- Carries the chain wheel of a blind drive and the gear that turns it.
- Datum: front face of the front bush, z backward.
- Front bush: 6 mm bore, z 0 to 6. Rear bush: 3 mm bore, z 14.2 to 18.2.
- A 0.5 thick shim runs against each bush, with 0.2 end play on each side.
- Gear: D-bore 5 mm, 4.3 over the flat, z 7.5 to 13.5, slid on from behind. Its teeth, pitch diameter 24, lie at z 5.4 to 9.9 and are driven from below.
- Chain wheel: D-bore for a 6 mm shaft, 5 over the flat, z -11.8 to -0.8, changed by hand from the front.
- Load at z -6.3, the chain pulling up: 44 N and 0.45 N m running, 93 N and 0.9 N m at a stall; 40 rpm.
- The front end is open to damp room air.
- 100,000 a year, so no keys or pins to fit.

Two flats carry the torque, so nothing has to be fitted between shaft, wheel and gear. Stainless 303 resists damp air at the open end and turns freely. The shaft is turned from bar and milled flat; journals and gear seat are then ground in one holding, so that they run true to each other.

Diameters step down from a 7.6 collar: 6 to the front, 5 for the gear, 3 at the rear, each ground 0.03 under. The collar, 0.8 thick, takes the gear on one side and the front shim on the other. The gear seat's end shoulder carries the rear shim.

The front flat is 11.2 long and ends 0.8 before the bush, which leaves a full round journal and a stop for the wheel.

At a stall the moment at the front bush is 93 x 9.3 = 865 N mm, or 41 MPa; the torque of 900 N mm adds 21 MPa in shear, which makes 55 MPa together. The 3 mm end sees about 70 MPa with the gear's push added. The weakest place is the flatted gear seat beside the collar: about 55 MPa in bending and as much in shear, or 110 MPa together. All three are well inside 303's yield of about 240 MPa.

CAD program (OpenSCAD, mm):

```openscad
/*
Output shaft.

Z runs backward from the housing's front face; the brief's datum, the front face
of the front bush, lies at Z = 16 (DECK). Both flats face Y.
*/

$fn = 96;

DECK = 16;
LEAD_IN = 0.3;  // chamfer at the mouth of a close fit
GEAR_BACK = 30;
SHAFT_D = 6;
SHAFT_TIP = 4;
SHAFT_CHAMFER = 0.4;
SHAFT_FLAT = 5;
FLAT_END = 15.2;
RUNNING = 0.03;
COLLAR_D = 7.6;
COLLAR_T = 0.8;
GEAR_BORE = 5;
GEAR_FLAT = 4.3;
FRONT_BUSH_L = 6;
REAR_BUSH_D = 3;
REAR_BUSH_L = 4;
SHIM_T = 0.5;
END_PLAY = 0.2;  // on each side of the shaft and of each gear
COLLAR_FRONT = DECK + FRONT_BUSH_L + END_PLAY + SHIM_T;
HUB_FRONT = COLLAR_FRONT + COLLAR_T;
LID_PAD = GEAR_BACK + END_PLAY;
HUB_BACK = LID_PAD - END_PLAY - SHIM_T;
SHAFT_END = LID_PAD + REAR_BUSH_L;

eps = 0.01;

// Everything beyond a flat at the given Y, from one depth to another.
module beyond_flat(y, start, end) {
    translate([-SHAFT_D, y, start])
        cube([2 * SHAFT_D, SHAFT_D - y, end - start]);
}

// The front journal, with its flat, and the collar.
module front_part() {
    front = (SHAFT_D - RUNNING) / 2;
    collar = COLLAR_D / 2;
    difference() {
        rotate_extrude()
            polygon([
                [0, SHAFT_TIP],
                [front - SHAFT_CHAMFER, SHAFT_TIP],
                [front, SHAFT_TIP + SHAFT_CHAMFER],
                [front, COLLAR_FRONT],
                [collar, COLLAR_FRONT],
                [collar, HUB_FRONT],
                [0, HUB_FRONT]
            ]);
        beyond_flat(SHAFT_FLAT - SHAFT_D / 2, 0, FLAT_END);
    }
}

// The gear seat, with its flat, and the rear journal; rooted inside the collar.
module rear_part() {
    gear = (GEAR_BORE - RUNNING) / 2;
    rear = (REAR_BUSH_D - RUNNING) / 2;
    root = HUB_FRONT - COLLAR_T / 2;
    difference() {
        rotate_extrude()
            polygon([
                [0, root],
                [gear, root],
                [gear, HUB_BACK - LEAD_IN],
                [gear - LEAD_IN, HUB_BACK],
                [rear, HUB_BACK],
                [rear, SHAFT_END - SHAFT_CHAMFER],
                [rear - SHAFT_CHAMFER, SHAFT_END],
                [0, SHAFT_END]
            ]);
        beyond_flat(GEAR_FLAT - GEAR_BORE / 2 - RUNNING / 2, root - eps, SHAFT_END + eps);
    }
}

module output_shaft() {
    union() {
        front_part();
        rear_part();
    }
}

output_shaft();
```
